The removable half of a fuse holder: a handle that carries the link. Heights are from the panel, x from the centre.

- Base: cavity 74.6 x 22.2 mm at its 50.3 mm rim, narrowing 0.6 degrees a side. The rim drops to 38 mm over the middle 29 mm, and slopes back up to 50.3 mm at x = 32.8. Ribs across the cavity at x = 16.1 to 19.3 reach 20.5 mm. Terminal covers fill x = 19.5 to 36.8 up to 31.5 mm (tabs 34.9 mm).
- Link: body 36.5 x 14.1 mm, axis at 28.6 mm. Tag screws at x = 22.25 reach 43.8 mm and take 1.2 N m.
- Contacts: 15 x 10 mm bars, x = 18.4 to 33.4, backs at 43 mm. Legs below span 15.7 mm. Live M3 x 10 screws from the front at x = 29.4 end at 35.5 mm, on 0.5 mm washers, and get caps 10 mm across.

Finger and thumb pull up to 80 N. The contacts part within 9 mm, and the link must stay covered until then. Creepage is 10 mm at 690 V. Height limit 65 mm; 100,000 a year.

It holds live, warm metal under screws, so I compression mould it in melamine, with a slide for each finger recess. The recesses leave a 6.6 mm web, so finger and thumb hold a shape and do not rely on friction.

The skirt has 0.3 mm of play a side in the base. It stops at 32 mm over the terminal covers, but between them its sides run down to 21 mm. Against the rim at 38 mm, that hides the link's barrel for 17 mm of pull.

Stepped pockets fit the bars with up to 0.2 mm a side across and 0.6 mm at each end, and their flats take the tag screws' torque. Small dimples clear those screws' tips. The M3 heads and washers sit at 45 mm, on 2 mm of moulding. With the face at 55 mm, their recesses are 10 mm deep, which gives the creepage round a cap. The recess mouths are parallel for 2.8 mm, to grip the caps.

The part in CadQuery (millimetres):

```python
"""Carrier."""

from math import radians, tan
import cadquery as cq

LENGTH, WIDTH, HEIGHT, CORNER_R = 79.4, 27, 55, 4.5
WALL, DRAFT, POCKET_DRAFT, PLAY = 2.4, 0.6, 1, 0.2
TERMINAL_X = 29.4
RIM_Z = 50.3
NOTCH_Z = 38
NOTCH_R = 2
LEAD_IN = 0.8  # on the skirt
WELL_W = 17
ROOT_R = 0.5
POCKET_R = 1.5
FLANGE_Z, FLANGE_LOW_Z, FLANGE_FLOOR, FLANGE_MOUTH, FLANGE_R = 53.9, 41.6, 27.4, 65, 1.4
KEEL_FLOOR, KEEL_MOUTH, NOTCH_GAP = 28.4, 63.8, 0.3  # the flange clears the notch and seats at its ends
GRIP_L, GRIP_W, GRIP_R, GRIP_EDGE_R, WAIST_L, WAIST_W, SHOULDER_R = 76.4, 22.8, 2.2, 0.8, 29.4, 16.2, 1.2
SCOOP_Z, SCOOP_L, SCOOP_H, SCOOP_R, SCOOP_FLOOR_R, SCOOP_DRAFT, WEB = 47, 30.1, 12.8, 2.5, 1.2, 5, 6.6
PANEL_L, PANEL_W, PANEL_END_L, PANEL_WAIST, PANEL_R, PANEL_DEPTH = 46, 16.4, 6, 10.2, 0.9, 0.3
BLEND_R, DIVIDER_X, DIVIDER_L, PIN_MARK_Z, PIN_MARK_D = 0.25, -13, 8.4, 49, 4.5
LAND_DEPTH, SEAM_W = 0.1, 0.3  # the mould's witness lines, as a shallow step and a hairline
SKIRT_Z, SKIRT_T, SKIRT_PLAY, TROUGH_Z = 32, 1.9, 0.3, 37.2
APRON_Z, APRON_L, APRON_SLOPE, DIMPLE_DEPTH, DIMPLE_TAPER = 21, 36.5, 4, 1.3, 30
DISC_D = 10
DISC_DEPTH = 10
BAND_H = 2.8
M3_CLEAR = 3.4
LINK_CENTRES = 44.5
BA_CLEAR = 4.1
SEAT_Z = 37
FORK_L = 15
HEAD_W = 10
HEAD_H = 5
LEG_W = 8
LEG_T = 1
HEAD_X = (LEG_W - FORK_L) / 2
HEAD_Z = SEAT_Z + LEG_T


def lean(height, angle=DRAFT):
    return height * tan(radians(angle))


def level(z):
    return cq.Workplane("XY", origin=(0, 0, z))


def rounded(length, width, r):
    return cq.Sketch().rect(length, width).vertices().fillet(r)


def pair(x):
    return [(x, 0), (-x, 0)]


def notched(top, low, floor, mouth):
    """All that lies under a rim with a trapezoidal notch."""
    half = [(floor / 2, low), (mouth / 2, top), (LENGTH, top), (LENGTH, -HEIGHT)]
    return (
        cq.Workplane("XZ")
        .polyline(half[::-1] + [(-x, z) for x, z in half])
        .close()
        .extrude(WIDTH, both=True)
        .edges(cq.selectors.BoxSelector((-mouth, -1, 0), (mouth, 1, HEIGHT)))
        .fillet(NOTCH_R)
    )


UNDER_FLANGE = notched(RIM_Z, NOTCH_Z + NOTCH_GAP, KEEL_FLOOR, KEEL_MOUTH)
UNDER_FLANGE_TOP = notched(FLANGE_Z, FLANGE_LOW_Z, FLANGE_FLOOR, FLANGE_MOUTH)

flange = (
    level(SKIRT_Z)
    .rect(LENGTH, WIDTH)
    .extrude(HEIGHT)
    .edges("|Z")
    .fillet(CORNER_R)
    .intersect(UNDER_FLANGE_TOP)
    .edges()
    .filter(lambda e: e.BoundingBox().zmin > NOTCH_Z
            and (abs(e.Center().y) > WALL or abs(e.Center().x) > GRIP_L / 2))
    .fillet(FLANGE_R)
)

waist_floor = WAIST_L / 2 - lean((GRIP_W - WAIST_W) / 2, SCOOP_DRAFT)
side = [(GRIP_L / 2, GRIP_W / 2), (WAIST_L / 2, GRIP_W / 2), (waist_floor, WAIST_W / 2)]
side += [(-x, y) for x, y in side[::-1]]
plan = (
    cq.Sketch()
    .polygon(side + [(-x, -y) for x, y in side] + side[:1])
    .vertices("<X or >X")
    .fillet(GRIP_R)
    .reset()
    .vertices(cq.selectors.BoxSelector((-WAIST_L, -GRIP_W, -1), (WAIST_L, GRIP_W, 1)))
    .fillet(SHOULDER_R)
)
grip = (
    level(NOTCH_Z)
    .placeSketch(plan)
    .extrude(HEIGHT - NOTCH_Z, taper=DRAFT)
    .faces(">Z")
    .edges()
    .fillet(GRIP_EDGE_R)
)

scoops = (
    cq.Workplane("ZX", origin=(0, -WIDTH / 2, SCOOP_Z))
    .placeSketch(rounded(SCOOP_H, SCOOP_L, SCOOP_R))
    .extrude((WIDTH - WEB) / 2, taper=SCOOP_DRAFT)
    .faces(">Y")
    .edges()
    .fillet(SCOOP_FLOOR_R)
    .union(
        cq.Workplane("ZX", origin=(0, -WEB / 2, PIN_MARK_Z))
        .circle(PIN_MARK_D / 2)
        .extrude(LAND_DEPTH)
    )
    .mirror("XZ", union=True)
)

skirt_l, skirt_w = LENGTH - 2 * (WALL + SKIRT_PLAY), WIDTH - 2 * (WALL + SKIRT_PLAY)
# The skirt's sides run on between the terminal covers as aprons, which hide the link until long after the contacts part
beside_aprons = (
    cq.Workplane("XZ")
    .polyline([
        (APRON_L / 2, APRON_Z),
        (APRON_L / 2 + lean(SKIRT_Z - APRON_Z, APRON_SLOPE), SKIRT_Z),
        (LENGTH / 2, SKIRT_Z),
        (LENGTH / 2, APRON_Z),
    ])
    .close()
    .extrude(WIDTH, both=True)
    .mirror("YZ", union=True)
)
skirt = (
    level(RIM_Z)
    .workplane(invert=True)
    .placeSketch(rounded(skirt_l, skirt_w, CORNER_R - WALL))
    .extrude(RIM_Z - APRON_Z, taper=DRAFT)
    .cut(beside_aprons)
    .edges()
    .filter(lambda e: e.BoundingBox().zmax < NOTCH_Z
            and (abs(e.Center().y) > WALL or abs(e.Center().x) > TERMINAL_X))
    .chamfer(LEAD_IN)
    .intersect(UNDER_FLANGE)
)

# Skirt that guides in the base, flange, and grip with its finger recesses
grip_foot = cq.selectors.BoxSelector(
    (-GRIP_L / 2, -GRIP_W / 2 - PLAY, NOTCH_Z),
    (GRIP_L / 2, GRIP_W / 2 + PLAY, FLANGE_Z + LAND_DEPTH),
    boundingbox=True,
)
carrier = (
    flange.union(grip)
    .edges(grip_foot)
    .fillet(BLEND_R)
    .cut(UNDER_FLANGE)
    .union(skirt)
    .cut(scoops)
)

# Sunk rating panel with its dividing rib, the lands from it to the discs, and the seam beyond each disc
panel = (
    level(HEIGHT - PANEL_DEPTH)
    .rect(PANEL_L, PANEL_WAIST)
    .extrude(PANEL_DEPTH)
    .union(
        level(HEIGHT - PANEL_DEPTH)
        .rarray(PANEL_L - PANEL_END_L, 1, 2, 1)
        .rect(PANEL_END_L, PANEL_W)
        .extrude(PANEL_DEPTH)
    )
    .edges("|Z")
    .fillet(PANEL_R)
)
divider = (
    level(HEIGHT - PANEL_DEPTH)
    .center(DIVIDER_X, 0)
    .rect(2 * SEAM_W, DIVIDER_L)
    .extrude(PANEL_DEPTH)
)
lands = (
    level(HEIGHT - LAND_DEPTH)
    .rect(2 * TERMINAL_X, DISC_D - 2 * LAND_DEPTH)
    .extrude(LAND_DEPTH)
)
seam = level(RIM_Z).box(2 * LENGTH, SEAM_W, HEIGHT, centered=(True, True, False))
for length, top, r in ((LENGTH, FLANGE_Z, FLANGE_R), (GRIP_L - 2 * lean(HEIGHT - NOTCH_Z), HEIGHT, GRIP_EDGE_R)):
    seam = seam.cut(
        cq.Workplane("XZ", origin=(0, 0, RIM_Z))
        .placeSketch(rounded(length - 2 * LAND_DEPTH, 2 * (top - LAND_DEPTH - RIM_Z), r))
        .extrude(SEAM_W, both=True)
    )
carrier = carrier.cut(panel).union(divider).cut(lands).cut(seam)

# Trough for the link, stepped pockets whose flats register the forks, and dimples for the fuse screws' tips
carrier = carrier.cut(
    level(APRON_Z)
    .placeSketch(rounded(skirt_l - 2 * SKIRT_T, skirt_w - 2 * SKIRT_T, POCKET_R))
    .extrude(TROUGH_Z - APRON_Z, taper=DRAFT)
)
for x, length, width, top in ((0, LEG_W, WELL_W - 2 * PLAY, HEAD_Z + 2 * PLAY),
                              (HEAD_X, FORK_L, HEAD_W + 2 * PLAY, HEAD_Z + HEAD_H)):
    carrier = carrier.cut(
        level(TROUGH_Z)
        .pushPoints(pair(TERMINAL_X + x))
        .placeSketch(rounded(length + 6 * PLAY, width, ROOT_R))
        .extrude(top - TROUGH_Z, taper=DRAFT)
    )
carrier = carrier.cut(
    level(HEAD_Z + HEAD_H)
    .pushPoints(pair(LINK_CENTRES / 2))
    .circle(BA_CLEAR / 2)
    .extrude(DIMPLE_DEPTH, taper=DIMPLE_TAPER)
)

# Recesses for the discs, parallel at the mouth, and holes for the contact screws
recesses = (
    level(HEIGHT - BAND_H)
    .workplane(invert=True)
    .pushPoints(pair(TERMINAL_X))
    .circle(DISC_D / 2)
    .extrude(DISC_DEPTH - BAND_H, taper=POCKET_DRAFT)
)
mouths = level(HEIGHT - BAND_H).pushPoints(pair(TERMINAL_X)).circle(DISC_D / 2).extrude(BAND_H)
screw_holes = level(0).pushPoints(pair(TERMINAL_X)).circle(M3_CLEAR / 2).extrude(HEIGHT)
carrier = carrier.cut(recesses).cut(mouths).cut(screw_holes)

result = carrier
```
